In a fibre-cleaning pen this shaft turns a small cleaning head back and forth and leads a thread out to it and back. Datum: its rear end face, in mm.
- Rear bearing: bore 3.2, 1.2 long, against a wall with a 1.2 thread hole.
- Nozzle: rear face at x 15.2; bore 5.2 there, narrowing to 4.3 at x 67, then 3.6 at 69 and 3.1 at 96.9. It keeps the shaft from running forward.
- Cam collar: 2.4 thick, bore 5.2, two lugs 3.3 apart, left-hand lead 13.6. It travels from x 4.1 to 12.1 without turning.
- Head: flat tail 0.9 x 1.4, end at x 81.2, retreating 2.5; turn it.
- Buffer spring: 2.6 outside, 8 long, behind the head's collar at x 95.7, up to 3.4 N.
- Thread: two runs of 0.2, kept apart and threaded by needle.
- 200,000 a year.

The two thread runs decide this shape. A bore right through would need a core pin 88 mm long and under 2 mm thick, which would bend. So only the first 16 mm are bored, 1.6 narrowing to 1.4 mm. From there two open channels, 0.7 mm wide with a 0.7 mm web between them, run to the front. They lie in line with the bore, so a straight needle passes, and the mould halves form them.

The cam is a 5 mm barrel with two helical flats 3.1 mm apart, from x 1.5 to 13.7, enough for the collar at both ends of its travel. In acetal it slides well at this steep lead.

A 6 mm shoulder stops 0.6 mm short of the nozzle, and a 5 mm journal runs in the nozzle's bore. The stem is 2.8 mm, clear of the 3.1 mm bore. It ends at x 87.7 as the spring's seat. A 1 mm fork, cut back to x 78.7, turns the tail and stops it after 2.5 mm.

The model, in FreeCAD:

```python
"""Shaft."""

import math

import FreeCAD as App
import Part
from FreeCAD import Vector

HEAD_TRAVEL = 2.5
CARRIAGE_X = 26
SIDE = 1
BULKHEAD_X = 33
CROSS_WALL_X = 49.2
LEAD = 13.6  # 212 degrees a push, of which 187 reach the head; at friction 0.3 the cam takes 1.7 N of the return spring
BARREL_D, BARREL_CORE, BARREL_X, BARREL_END = 5, 3.1, 1.5, 13.7
THRUST_D = 2.2
NECK_D = 3
STOP_D = 6
END_FLOAT = 0.6
JOURNAL_D = 5
JOURNAL_END = 19
STEM_D = 2.8
CAM_X = 4.1
CHANNEL_W, WEB, BORE_END, FORK_W = 0.7, 0.7, 16, 1
COLLAR_L = 1
LAND_D = 1.9
LAND_L = 0.5
TAIL_L = 14.5
BUFFER_SPRING = dict(wire=0.3, outer=2.6, active_coils=11, free_length=12, fitted_length=8)  # 2.1 to 3.4 N, of which the thread takes up to 1.3
GUIDE_SPRING = dict(wire=0.2, outer=2.5, active_coils=13, free_length=13, fitted_length=4)  # 0.3 to 0.8 N
SHAFT_X = CARRIAGE_X + BULKHEAD_X + SIDE
SHAFT_BORE = [(0, 1.6), (BORE_END, 1.4), (BORE_END, 0)]
NOZZLE_END = 172.5
SHANK_L = 10.5
THROAT_D = 1.5
THROAT_L = 0.7
NOZZLE_X, SOCKET_X = CARRIAGE_X + CROSS_WALL_X, NOZZLE_END - SHANK_L - GUIDE_SPRING["fitted_length"]
THROAT_X = SOCKET_X - THROAT_L
HEAD_X = THROAT_X - (LAND_D - THROAT_D) / 4 - LAND_L - COLLAR_L  # the head's land rests in the throat's funnel
SHAFT_END = HEAD_X - BUFFER_SPRING["fitted_length"]


def turned(points):
    """Solid of revolution about X through (x, diameter) points."""
    outline = [Vector(x, d / 2, 0) for x, d in points]
    face = Part.Face(Part.makePolygon(outline + outline[:1]))
    return face.revolve(Vector(0, 0, 0), Vector(1, 0, 0), 360)


def rectangle(length, width, x=0, z=0):
    """Rectangular wire parallel to XY, centred on (x, 0, z)."""
    a, b = length / 2, width / 2
    corners = [(-a, -b), (a, -b), (a, b), (-a, b), (-a, -b)]
    return Part.makePolygon([Vector(x + u, v, z) for u, v in corners])


def twisted_bar(d, core, x0, x1):
    """Round bar along X with two left-handed helical flats, which face along Y at x = 0."""
    length = x1 - x0
    sweep = Part.BRepOffsetAPI.MakePipeShell(Part.makePolygon([Vector(0, 0, 0), Vector(0, 0, length)]))
    sweep.setAuxiliarySpine(Part.makeHelix(LEAD, length, 1, 0, True), True, 0)
    sweep.add(rectangle(core, 2 * d))
    sweep.build()
    sweep.makeSolid()
    bar = sweep.shape()
    # Stand the sweep along X: its X, Y and Z become Y, Z and X
    bar = bar.rotated(Vector(0, 0, 0), Vector(1, 1, 1), 120)
    bar = bar.rotated(Vector(0, 0, 0), Vector(1, 0, 0), -360 * x0 / LEAD)
    bar = bar.translated(Vector(x0, 0, 0))
    return bar.common(turned([(x0, 0), (x0, d), (x1, d), (x1, 0)]))


length, fork_x, stop_x = SHAFT_END - SHAFT_X, HEAD_X - TAIL_L - HEAD_TRAVEL - SHAFT_X, NOZZLE_X - END_FLOAT - SHAFT_X
fork = [(fork_x, FORK_W / 2), (length - 0.5, FORK_W / 2), (length, FORK_W / 2 + 0.2)]

part = turned([(0, 0), (0, THRUST_D), (0.3, NECK_D), (BARREL_END, NECK_D), (BARREL_END, STOP_D), (stop_x, STOP_D), (stop_x, JOURNAL_D),
               (JOURNAL_END, JOURNAL_D), (JOURNAL_END + 1.5, STEM_D), (length, STEM_D), (length, 0)])

# Two-start cam barrel
barrel = twisted_bar(BARREL_D, BARREL_CORE, BARREL_X - CAM_X, BARREL_END - CAM_X)
part = part.fuse(barrel.translated(Vector(CAM_X, 0, 0))).removeSplitter()

# The bore opens in line into two open channels, so a straight needle draws each run of thread through
part = part.cut(turned([(0, 0), *SHAFT_BORE]))
channel_x0, channel_x1 = BARREL_END + 1.1, length + 1
channel_l = channel_x1 - channel_x0
channel_x = (channel_x0 + channel_x1) / 2
flare = STOP_D / 2 * math.tan(math.radians(10))
channel = Part.makeLoft([
    rectangle(channel_l, CHANNEL_W, channel_x, WEB / 2),
    rectangle(channel_l + 2 * flare, CHANNEL_W + 2 * flare, channel_x, WEB / 2 + STOP_D / 2),
], True)
part = part.cut(channel).cut(channel.mirror(Vector(0, 0, 0), Vector(0, 0, 1)))

# The fork that turns the head, with a lead-in
outline = [Vector(x, y, -STEM_D) for x, y in fork + [(x, -y) for x, y in reversed(fork)]]
slot = Part.Face(Part.makePolygon(outline + outline[:1])).extrude(Vector(0, 0, 2 * STEM_D))
part = part.cut(slot)

result = part.removeSplitter()
Part.show(result)
```
